The motor controller of a power wheelchair is a 170 × 90 mm circuit board in a sealed box. This part is the box's back. It carries the board and takes away the heat of the power transistors.

From the board's centre, x lengthwise:
- Board screws: M3 at x = −80, 0 and 80, y = ±40, on 4 mm spacers.
- Cover screws: M3 at x = ±96, y = 0.
- The assembly is held to a 4 mm steel bulkhead with M4 threads at x = ±96, y = ±36.
- Heat enters through a soft pad at x = −58 to −30, y = ±38. The peak is about 40 W for 5 s.
- A gasket seals on the face outside a 173 × 93 mm field.
- Free room: x = −107 to 104, y = ±51.

20 per year, in a vehicle with vibration.

The heat comes in short bursts, so mass and conductivity matter more than fins. A flat plate of 6061 measuring 206 × 100 × 5 mm weighs about 280 g and stores 250 J/K. The peak of 40 W for 5 s then warms it by less than 1 K on average. Between bursts it passes the heat to the steel bulkhead over their shared face.

The outline nearly fills the room, with 1 mm left at each long side. That leaves a gasket land of 3.5 mm along the sides and 16.5 mm at the ends, where the cover and fixing screws sit.

The 5 mm thickness gives the eight M3 threads more than one and a half diameters, so no inserts or nuts are needed behind the plate. Four 4.5 mm holes pass the M4 screws. The plate is laser-cut, drilled, tapped and tumbled, and needs no machining of its faces.

The model, in build123d:

```python
"""Heat spreader."""

from functools import cache
from build123d import *

SPREADER_T = 5
BOARD_HOLES = [(x, y) for x in (-80, 0, 80) for y in (-40, 40)]
CONTROLLER_SCREWS, HOOD_SCREWS = [(x, y) for x in (-96, 96) for y in (-36, 36)], [(-96, 0), (96, 0)]
CUT = Mode.SUBTRACT
CENTRE = [(0, 0)]


def panel(x0, x1, y0, y1, r=0):
    with BuildSketch() as sketch:
        with Locations(((x0 + x1) / 2, (y0 + y1) / 2)):
            RectangleRounded(abs(x1 - x0), abs(y1 - y0), r) if r else Rectangle(abs(x1 - x0), abs(y1 - y0))
    return sketch.sketch


def prism(sketch, z0, z1, plane=Plane.XY, mode=Mode.ADD):
    extrude(plane.offset(z0) * sketch, amount=z1 - z0, dir=plane.z_dir, mode=mode)


def rods(d, z0, z1, at=CENTRE, plane=Plane.XY, mode=Mode.ADD):
    with BuildSketch() as sketch:
        with Locations(*at):
            Circle(d / 2)
    prism(sketch.sketch, z0, z1, plane, mode)


def holes(d, z0, z1, at=CENTRE, plane=Plane.XY):
    rods(d, z0, z1, at, plane, CUT)


SPREADER = (-103, 103, -50, 50)


@cache
def make_heat_spreader():
    with BuildPart() as plate:
        prism(panel(*SPREADER, 5), 0, SPREADER_T)
        holes(3, 0, SPREADER_T, BOARD_HOLES + HOOD_SCREWS)
        holes(4.5, 0, SPREADER_T, CONTROLLER_SCREWS)
    return plate.part


result = make_heat_spreader()
```
